- Holds circuit boards off the frame plates of a survey drone, four posts to a board.
- Plates: aluminium, 2 mm under one board and 1.5 mm under the other two, with 3.4 mm holes.
- Boards: 1.6 mm thick, with 3.2 mm holes and soldered pins standing 1 mm out below.
- On one board, plugs lie with their centre 2.6 mm above its top. Their leads enter 13 mm openings centred 11 mm above the plate, and should run nearly straight.
- Each board must come off from above with its posts left standing.
- Load: the heaviest board weighs 132 g with its heat sink, so 18 g on landing puts 6 N on each post.
- 600 a year, all alike, to keep assembly simple.

Six newtons is nothing for a metal post, so the screws and the leads set its length. Both ends take a stock M3x6 screw. Through the thinner plate one enters 4.5 mm, and through the board the other enters 4.4 mm. Together that is 8.9 mm, so a 10 mm post keeps their tips 1.1 mm apart.

At that height the plugs' centre is 10 + 1.6 + 2.6 = 14.2 mm above the plate, 3.2 mm over the middle of the openings. The leads bend only slightly, and the soldered pins have 9 mm of air beneath them.

Since the screws nearly meet, I tap the post right through, with no blind depth to control. It is turned from 6 mm 6061 bar, which leaves a 1.5 mm wall round the thread, and both ends have a 0.3 mm chamfer.

CAD program (CadQuery, mm):

```python
"""Board post."""

import cadquery as cq

M3 = 3
SPACER_D, POST_CHAMFER, TAP_L, TAP_DRILL_L = 6, 0.3, 7, 9
POST_L = 10
length = POST_L

result = cq.Workplane("XY").circle(SPACER_D / 2).extrude(length).edges("%CIRCLE").chamfer(POST_CHAMFER)
if length < 2 * TAP_DRILL_L:
    result = result.cut(cq.Workplane("XY").circle(M3 / 2).extrude(length))
else:
    for plane in (cq.Plane.XY(), cq.Plane((0, 0, length), (1, 0, 0), (0, 0, -1))):
        result = result.cut(cq.Workplane(plane).circle(M3 / 2).extrude(TAP_L))
        result = result.cut(cq.Workplane(plane).circle((M3 - 0.5) / 2).extrude(TAP_DRILL_L))
```
